Background: a spring drum swings ±24° between two iron posts on a robot. One pin enters through each post from outside and carries one side of the drum. z = 0 is the post's outer face, z inward, mm.

Requirements:
- Post: bore Ø68, 36 thick, four M6 threads on Ø108 in its outer face, at 45° to the drum's middle position.
- Thrust washer 40.1 × 62 × 2 between pin and drum; the drum's face is at z 41, and it should float about 0.4.
- Needle bearing without an inner ring, for a Ø40 shaft, in the drum at z 42 to 62. The drum's bore ends at z 62.
- Radial load 6.2 kN, roughly along the drum.
- The bearing is greased from outside, with the drum in place; the grease coupler needs Ø18.
- 800 a year.

The needles run straight on the pin, so hardness matters more than strength. Bending at the step is 6.2 kN × 13.4 mm = 83 N m, only 13 MPa on Ø40. The pin is turned from heat-treated 42CrMo4, and its end is induction hardened and ground to Ø39.99.

A Ø67.92 spigot fills the post's bore and runs on to z 38.6. Its end face is the shoulder for the thrust washer, and it leaves the drum 0.4 mm of float. The journal stops at z 60.5, clear of the bore's floor. An 8 mm flange of Ø126 takes the four screws.

The grease nipple sits in a Ø20 recess in the head, out of harm's way but open to the coupler. From it a drilling runs down the axis to a 3 mm cross hole among the needles, set square to the load so that it opens where they carry none. But the four screws also let the pin in a quarter turn out, with the hole under the load, and once the pin is in, the hole is out of sight. So the head's outer face has a 3 mm dimple in line with the hole, which the fitter sets square to the drum's middle position.

The part in FreeCAD (millimetres):

```python
"""Trunnion pin."""

import math
import FreeCAD as App
import Part
from FreeCAD import Vector


def polar(length, angle):
    return length * math.cos(math.radians(angle)), length * math.sin(math.radians(angle))


def ring(d, count, start=0):
    return [polar(d / 2, start + 360 * k / count) for k in range(count)]


LEAD_IN = 0.8
CLEARANCE = {6: 6.6}
NIPPLE_RECESS = (20, 10)  # in the head of a pin: room for a grease coupler of up to 18
GREASE_NIPPLE_D = 6  # thread, major diameter
GREASE_NIPPLE_DEEP = 5.5  # length of the thread
TRUNNION_SCREWS = ring(108, 4, 45)
START = -14
TRUNNION_PIN = [(84, -8), (126, 0), (67.92, 38.6), (39.99, 60.5)]  # (diameter, up to z) steps from z = START

UP = Vector(0, 0, 1)


def drill(at, d, depth, way=UP):
    return Part.makeCylinder(d / 2, depth, at, way)


def passage(at, d, depth):
    """A blind hole with the cone of the drill at its end."""
    tip = Part.makeCone(d / 2, 0, 0.3 * d, at + UP * depth, UP)
    return drill(at, d, depth).fuse(tip)


# half section, with the outer corners broken
(r1, z1), (r2, z2), (r3, z3), (r4, z4) = [(d / 2, z) for d, z in TRUNNION_PIN]
contour = [
    (0, START),
    (r1 - LEAD_IN, START), (r1, START + LEAD_IN),
    (r1, z1),
    (r2 - LEAD_IN, z1), (r2, z1 + LEAD_IN),
    (r2, z2 - LEAD_IN), (r2 - LEAD_IN, z2),
    (r3, z2),
    (r3, z3 - LEAD_IN), (r3 - LEAD_IN, z3),
    (r4, z3),
    (r4, z4 - LEAD_IN), (r4 - LEAD_IN, z4),
    (0, z4),
]
points = [Vector(r, 0, z) for r, z in contour]
half = Part.Face(Part.makePolygon(points + points[:1]))
piece = half.revolve(Vector(0, 0, 0), UP, 360)

TRUNNION_GREASE = Vector(0, 0, START + NIPPLE_RECESS[1])
holes = [drill(Vector(x, y, z1), CLEARANCE[6], 8) for x, y in TRUNNION_SCREWS]
holes += [
    drill(Vector(0, 0, START), *NIPPLE_RECESS),
    drill(TRUNNION_GREASE, GREASE_NIPPLE_D, GREASE_NIPPLE_DEEP + 2),
    passage(TRUNNION_GREASE, 5, 58),
    drill(Vector(0, 20.5, 52), 3, 20, Vector(0, -1, 0)),  # comes out where the needles carry no load
    passage(Vector(0, 30, START), 3, 1),  # dimple that shows on the head where the cross hole points
]
for hole in holes:
    piece = piece.cut(hole)

result = piece.removeSplitter()
Part.show(result)
```
